Three servo motors side by side drive three coaxial wheels in a robot's gear case. This pinion joins the middle wheel to its motor. Distances run along the shaft from the motor's flange.

- Shaft: 16 mm, ending at 40 mm; shoulder 20 mm in diameter at 5 mm; key 5 mm wide, standing 2 mm proud.
- An M5 screw in the shaft's end and a washer, 22 × 3 mm, hold the pinion.
- Mating wheel: module 1.5, 61 teeth, 20°, 12 mm wide from 29 mm; centre distance 72 mm; ratio near 1.74.
- The wheel before it ends at 27 mm and comes within 29.3 mm of this shaft's axis. The wheel after it starts at 43 mm and comes within 19.5 mm.
- Peak torque 11.3 N m, up to 3,800 rpm, reversing, in grease.
- 150 a year.

The centre distance settles the teeth: 2 × 72 / 1.5 − 61 = 35, a ratio of 1.743. The pinion is hobbed from 16MnCr5 and case-hardened, because constant reversing wears the flanks. Tooth load is small: 11.3 N m / 26.25 mm = 430 N.

The toothed part is 12 mm wide, from 29 to 41 mm. That matches the wheel and leaves 2 mm to each neighbouring wheel.

Behind the teeth a hub 32 mm in diameter and 24 mm long reaches back to the shaft's shoulder. It passes the nearer wheel with 13 mm to spare and leaves 5.7 mm of wall over the keyway.

The front face ends 1 mm beyond the shaft, so the washer clamps the pinion and not the shaft's end. The bore is ground after hardening and has a lead-in at both ends.

The part in build123d (millimetres):

```python
"""J5 pinion."""

import math
from typing import NamedTuple
from build123d import *

BACKLASH = 0.1
BREAK = 0.5
PITCH = {4: 0.7, 5: 0.8, 6: 1, 8: 1.25, 10: 1.5, 12: 1.75, 14: 2, 16: 2, 20: 2.5}
TAP_DRILL = {4: 3.3, 5: 4.2, 6: 5, 8: 6.8, 10: 8.5, 12: 10.2, 14: 12, 16: 14, 20: 17.5}
CLEARANCE = {4: 4.5, 5: 5.5, 6: 6.6, 8: 9, 10: 11, 12: 13.5, 14: 15.5, 16: 17.5, 20: 22}
COUNTERBORE = {6: 11, 8: 15, 10: 18, 14: 23, 16: 27, 20: 34}
POINT = 0.3  # a 118 degree drill's point, in diameters
ADD = Mode.ADD
CUT = Mode.SUBTRACT


def xyz(axis, along, spot=(0, 0)):
    """A point from its place along an axis and its two other coordinates, in the order x, y, z."""
    point = list(spot)
    point.insert("XYZ".index(axis), along)
    return Vector(point)


def across(axis, along):
    """The sketch plane across an axis."""
    return Plane(xyz(axis, along), x_dir=xyz(axis, 0, (1, 0)), z_dir=xyz(axis, -1 if axis == "Y" else 1))


def on(axis, along, spot=(0, 0), turn=0, way=1):
    """Places a round piece: its z along the axis (against it for way -1), turned about the axis."""
    return Plane(xyz(axis, along, spot), x_dir=xyz(axis, 0, polar(1, turn)), z_dir=xyz(axis, way)).location


def polar(radius, angle, centre=(0, 0)):
    return centre[0] + radius * math.cos(math.radians(angle)), centre[1] + radius * math.sin(math.radians(angle))


def circle_of(count, diameter, start=0, centre=(0, 0)):
    return [polar(diameter / 2, start + 360 * k / count, centre) for k in range(count)]


def oblong(u0, u1, v0, v1):
    return [(u0, v0), (u1, v0), (u1, v1), (u0, v1)]


def outline(corners, radius=0, inset=0):
    """A polygon, moved in by inset, with rounded corners."""
    with BuildSketch(mode=Mode.PRIVATE) as sketch:
        area = sum(a[0] * b[1] - a[1] * b[0] for a, b in zip(corners, [*corners[1:], corners[0]]))
        Polygon(*(corners if area > 0 else corners[::-1]), align=None)
        if inset:
            offset(amount=-inset, kind=Kind.INTERSECTION)
        if radius:
            fillet(sketch.vertices(), radius)
    return sketch.sketch


def slab(axis, shape, start, end, mode=ADD, radius=0, inset=0, taper=0):
    """Extrudes a sketch, or a list of corners, along an axis."""
    sketch = outline(shape, radius, inset) if isinstance(shape, list) else shape
    extrude(across(axis, start) * sketch, abs(end - start), dir=xyz(axis, end - start).normalized(), taper=taper, mode=mode)


def barrel(axis, diameter, start, end, spots=((0, 0),), mode=ADD):
    with Locations(*[on(axis, (start + end) / 2, spot) for spot in spots]):
        Cylinder(diameter / 2, abs(end - start), mode=mode)


def spun(profile):
    """A solid of revolution about z from (diameter, z) corners."""
    with BuildPart(mode=Mode.PRIVATE) as body:
        revolve(Plane.XZ * outline([(d / 2, z) for d, z in profile]), Axis.Z)
    return body.part


def turned(axis, profile, spot=(0, 0), mode=ADD):
    add(on(axis, 0, spot) * spun(profile), mode=mode)


def steps(start, *lengths):
    """One side of a stepped profile: from start, each diameter to its end."""
    corners = []
    for diameter, end in lengths:
        corners += [(diameter, start), (diameter, end)]
        start = end
    return corners


class Holes(NamedTuple):
    """Drilled holes from a face; with thread, tapped that deep."""

    places: list  # z points out of the face
    diameter: float
    depth: float  # of the full diameter
    thread: float = 0
    thread_depth: float = 0
    pitch: float = 0

    def cut(self):
        sizes = [(self.thread, -self.thread_depth)] * bool(self.thread) + [(self.diameter, -self.depth)] * (self.thread_depth < self.depth)
        with Locations(*self.places):
            add(spun([(0, 0), *steps(0, *sizes), (0, -self.depth - POINT * self.diameter * (self.thread_depth < self.depth))]), mode=CUT)

    def threads(self):
        return [{"male": False, "d": self.thread, "pitch": self.pitch, "from": tuple(at.position), "to": tuple((at * Pos(0, 0, -self.thread_depth)).position)} for at in self.places]


def tapped(places, size, depth, through=False, pitch=0):
    pitch = pitch or PITCH[size]
    drill = TAP_DRILL[size] if pitch == PITCH.get(size) else size - pitch
    return Holes(places, drill, depth if through else depth + 2 * pitch, size, depth, pitch)


def spots_on(axis, along, spots, way=1):
    return [on(axis, along, spot, way=way) for spot in spots]


class Screws(NamedTuple):
    """A set of ISO 4762 cap screws; places lie on the tapped piece's face, z toward the heads."""

    places: list
    size: int
    length: int
    grip: float
    packing: float = 0  # a gasket or washer besides the grip
    thread: float = 0  # its depth, where a thin rim limits it

    def tapped(self, through=0):
        return tapped(self.places, self.size, through or self.thread or math.ceil(self.length - self.grip + 2 * PITCH[self.size]), bool(through))

    def clear(self):
        return Holes(self._replace(packing=0).heads(), CLEARANCE[self.size], self.grip)

    def heads(self):
        return [at * Pos(0, 0, self.grip + self.packing) for at in self.places]

    def moved(self, frame):
        return self._replace(places=[frame * at for at in self.places])

    def drill(self, counterbore=0):
        """The clearance holes, in the piece under the heads."""
        sizes = [(CLEARANCE[self.size], self.grip)] + ([(COUNTERBORE[self.size], self.grip + counterbore)] if counterbore else [])
        with Locations(*self.places):
            add(spun([(0, 0), *steps(0, *sizes), (0, self.grip + counterbore)]), mode=CUT)


def keyway(bore, key, start, end):
    """A hub's keyway along +x; key is (width, height over the shaft)."""
    slab("Z", oblong(0, bore / 2 + key[1] + 0.3, -key[0] / 2, key[0] / 2), start, end, CUT)


def gear_outline(module, teeth, backlash=BACKLASH, over=1, under=1.25):
    """Involute teeth of 20 degrees, the first on +x; over and under are their heights from the pitch circle, in modules."""
    pitch = module * teeth / 2
    base, tip, root = pitch * math.cos(math.radians(20)), pitch + over * module, pitch - under * module
    foot = max(base, root)

    def half(radius):
        involute = lambda r: math.tan(angle := math.acos(min(base / r, 1))) - angle
        return math.degrees((math.pi * module / 2 - backlash) / (2 * pitch) + involute(pitch) - involute(radius))

    with BuildLine(mode=Mode.PRIVATE) as tooth:
        for side in (-1, 1):
            ThreePointArc(*[polar(r, side * half(r)) for r in (foot, (foot + tip) / 2, tip)])
            if foot > root:
                Line(polar(root, side * half(foot)), polar(foot, side * half(foot)))
        Line(polar(tip, -half(tip)), polar(tip, half(tip)))
        Line(polar(root, half(foot)), polar(root, 360 / teeth - half(foot)))
    flanks = Wire(tooth.edges()).order_edges()
    return Face(Wire([edge.rotate(Axis.Z, 360 * k / teeth) for k in range(teeth) for edge in flanks]))


class Gear(NamedTuple):
    """A keyed spur gear, its teeth from z = 0. An end washer and a screw clamp its hub against a shoulder."""

    module: float
    teeth: int
    width: float
    bore: float
    key: tuple
    hub: tuple  # diameter, length behind the teeth
    end: float  # the washer's face: in a recess if it is short of the width, on a nose if it is beyond
    recess: float = 0
    backlash: float = BACKLASH


def hub_bore(g, stock=0):
    """The bore with a lead-in at each end, less the stock that is ground out, and the washer's recess."""
    mouth, lead = g.bore + 2 * BREAK, BREAK + stock
    return [(mouth, -g.hub[1]), *steps(lead - g.hub[1], (g.bore - 2 * stock, g.end - lead)), (mouth, g.end), *steps(g.end, (g.recess, g.width)) * (g.end < g.width)]


END_WASHER = (5.5, 22, 3)  # bore, outside, thickness


class Connector(NamedTuple):
    """A keyed round plug, and how far its socket stands out."""

    thread: float
    diameter: float
    length: float
    reach: float


M17 = Connector(17, 22, 45, 22)
CONNECTOR_NUT = 8


class Outlet(NamedTuple):
    """A motor's socket. The z of its foot points out of the motor; with a height it is angled, and looks along x."""

    size: Connector
    foot: Location
    height: float = 0

    def mouth(self):
        return self.foot * (on("X", self.size.reach, (0, self.height)) if self.height else Pos(0, 0, self.size.reach))

    def tail(self):
        """Where the lead leaves its plug."""
        return self.mouth() * Pos(0, 0, self.size.length - CONNECTOR_NUT)

    def threads(self):
        return [{"male": True, "d": self.size.thread, "pitch": 1, "from": tuple(self.mouth().position), "to": tuple((self.mouth() * Pos(0, 0, -CONNECTOR_NUT)).position)}]


class Motor(NamedTuple):
    frame: float
    flange: float
    length: float
    cap: float
    pilot: float
    bolt_circle: float
    screw: int
    shaft: float
    reach: float
    key: tuple  # width, height over the shaft
    end: tuple  # the screw in the shaft's end: size, length, grip
    outlets: tuple  # for power and brake; for the encoder

    def end_screw(self):
        return Screws(spots_on("Z", self.reach, [(0, 0)]), *self.end)

    def spots(self, centre=(0, 0)):
        return circle_of(4, self.bolt_circle, 45, centre)

    def sockets(self, on_cap):
        return [outlet for outlet in self.outlets if (outlet.foot.position.Z < -self.length) == on_cap]


WRIST_MOTOR = Motor(90, 10, 128, 30, 80, 100, 6, 16, 40, (5, 2), (5, 16, 4), tuple(Outlet(M17, on("Z", -141, (x, 0), way=-1)) for x in (32, -32)))
MOTOR_SHOULDER = 5
FRAME_FACE = 110
WRIST_MODULE, WRIST_GEAR_WIDTH, PINION_HUB = 1.5, 12, 32


class Stage(NamedTuple):
    """The spur stage from a wrist motor to its shaft."""

    direction: float  # of the motor, from the forearm's axis
    x: float
    pinion: int
    wheel: int
    reducer: int


WRIST_STAGES = {"J4": Stage(225, 153, 28, 68, 41), "J5": Stage(135, 139, 35, 61, 57), "J6": Stage(45, 125, 41, 55, 81)}


def motor_pinion(m, module, teeth, width, hub, start, washer):
    """Its teeth begin at start from the motor's flange; its hub stands on the shaft's shoulder and ends 1 beyond the shaft."""
    return Gear(module, teeth, width, m.shaft, m.key, (hub, start - MOTOR_SHOULDER), m.reach + 1 - start, washer[1] + 1)


WRIST_PINIONS = {axis: motor_pinion(WRIST_MOTOR, WRIST_MODULE, s.pinion, WRIST_GEAR_WIDTH, PINION_HUB, s.x - FRAME_FACE, END_WASHER) for axis, s in WRIST_STAGES.items()}
g = WRIST_PINIONS["J5"]

front = max(g.width, g.end)
with BuildPart() as gear:
    slab("Z", gear_outline(g.module, g.teeth, g.backlash), 0, g.width)
    barrel("Z", g.hub[0], -g.hub[1], front)
    turned("Z", [(0, -g.hub[1]), *hub_bore(g), (0, front)], mode=CUT)
    keyway(g.bore, g.key, -g.hub[1], front)

result = gear.part
```
